Each of a servo motor's twelve stator teeth is wound with its own coil. This part keeps the wire off the steel at the rear end and carries a ring-shaped circuit board. Heights are from the stack's end, radii from the motor's axis.

- Tooth: 4 mm wide, between radii 15.2 and 24.2; a 1.6 mm hole at radius 25.3 is free for locating.
- Coil: 0.6 mm wire under tension, built up to 4 mm thick over this part near the yoke. It must not spill inward or outward.
- Slot liners stick out 1 mm beside the tooth.
- Board: 50 mm across, 1.2 mm thick, its underside at height 5.8; the twelve parts centre it.
- A 28 mm bearing passes through the middle; the frame's bore is 54 mm.
- The winding reaches about 120 °C, and the part must not feed a flame.
- 600,000 a year.

The wire needs a rounded saddle between two cheeks, and the part must insulate at 120 °C. That is a small moulding, in flame-retardant PBT-GF30, parted on its middle plane.

The saddle is as wide as the tooth and 1.6 mm high, with 0.6 mm radii so that the wire isn't bent over a sharp edge. With 4 mm of coil on it the winding reaches 5.6 mm, just under the 5.8 mm cheeks. The inner cheek starts at radius 14.3, clear of the bearing, and 1.2 mm above the stack, so the liners fit beneath it. The outer cheek is 12 mm wide, because the coil is widest there.

A 1.45 mm peg in the hole locates the part. It is 0.15 mm loose and doesn't grip, and the part can turn about it, so the winding fixture must hold the part down and in line with the tooth until the coil ties it down.

The cheek tops carry the board. A 3 mm wide finger behind the outer cheek rises past the board's edge, 0.3 mm clear of it, with a bevelled tip to guide it in.

CAD program (CadQuery, mm):

```python
"""Rear insulator."""

import cadquery as cq

TOOTH_W = 4
YOKE_FROM = 24.2
PEG_AT = 25.3
PEG_D = 1.45
PEG_L = 2.5
LINER_OVER = 1
LINER_TRIM = 0.2  # room at each end of a liner
SADDLE_H, SADDLE_R = 1.6, 0.6
CHEEK_H, CHEEK_T = 5.8, 0.9
INNER_CHEEK_AT, INNER_CHEEK_W, OUTER_CHEEK_W = 14.3, 6.8, 12
FOOT_TO, FOOT_W, FOOT_T = 26.1, 5.6, 1
GUIDE_W, GUIDE_T, GUIDE_LEAD = 3, 0.8, 0.5
MOULD_DRAFT = 1
RING_T = 1.2

guide = True

inner, outer = INNER_CHEEK_AT + CHEEK_T, YOKE_FROM + CHEEK_T
arm, top = FOOT_TO - GUIDE_T, CHEEK_H + RING_T

saddle = (
    cq.Workplane("YZ", origin=(INNER_CHEEK_AT + 0.1, 0, 0))
    .rect(TOOTH_W, SADDLE_H, centered=(True, False))
    .extrude(YOKE_FROM + CHEEK_T / 2 - INNER_CHEEK_AT)
    .edges("|X and >Z")
    .fillet(SADDLE_R)
)
inner_cheek = (
    cq.Workplane("XZ")
    .polyline([
        (INNER_CHEEK_AT, LINER_OVER + LINER_TRIM),
        (inner, LINER_OVER + LINER_TRIM),
        (inner, CHEEK_H),
        (INNER_CHEEK_AT, CHEEK_H),
    ])
    .close()
    .extrude(INNER_CHEEK_W / 2, both=True, taper=MOULD_DRAFT / 2)
)
outer_cheek = (
    cq.Workplane("XZ")
    .polyline([(YOKE_FROM, 0), (outer + 0.1, 0), (outer + 0.1, CHEEK_H), (YOKE_FROM, CHEEK_H)])
    .close()
    .extrude(OUTER_CHEEK_W / 2, both=True, taper=MOULD_DRAFT / 2)
)
foot = cq.Workplane("XY", origin=((outer + FOOT_TO) / 2, 0, 0)).box(
    FOOT_TO - outer, FOOT_W, FOOT_T, centered=(True, True, False)
)
peg = (
    cq.Workplane("XZ", origin=(PEG_AT, 0, 0))
    .polyline([(0, 0), (0, -PEG_L), (PEG_D / 2 - 0.3, -PEG_L), (PEG_D / 2, 0.3 - PEG_L), (PEG_D / 2, 0)])
    .close()
    .revolve(360, (0, 0), (0, 1))
)
cap = saddle.union(inner_cheek).union(outer_cheek).union(foot).union(peg)

if guide:  # twelve of these centre the connection board
    cap = cap.union(
        cq.Workplane("XZ")
        .polyline([
            (outer, FOOT_T),
            (FOOT_TO, FOOT_T),
            (FOOT_TO, top),
            (arm + 0.3, top),
            (arm, top - GUIDE_LEAD),
            (arm, CHEEK_H),
            (outer, CHEEK_H),
        ])
        .close()
        .extrude(GUIDE_W / 2, both=True)
    )

result = cap
```
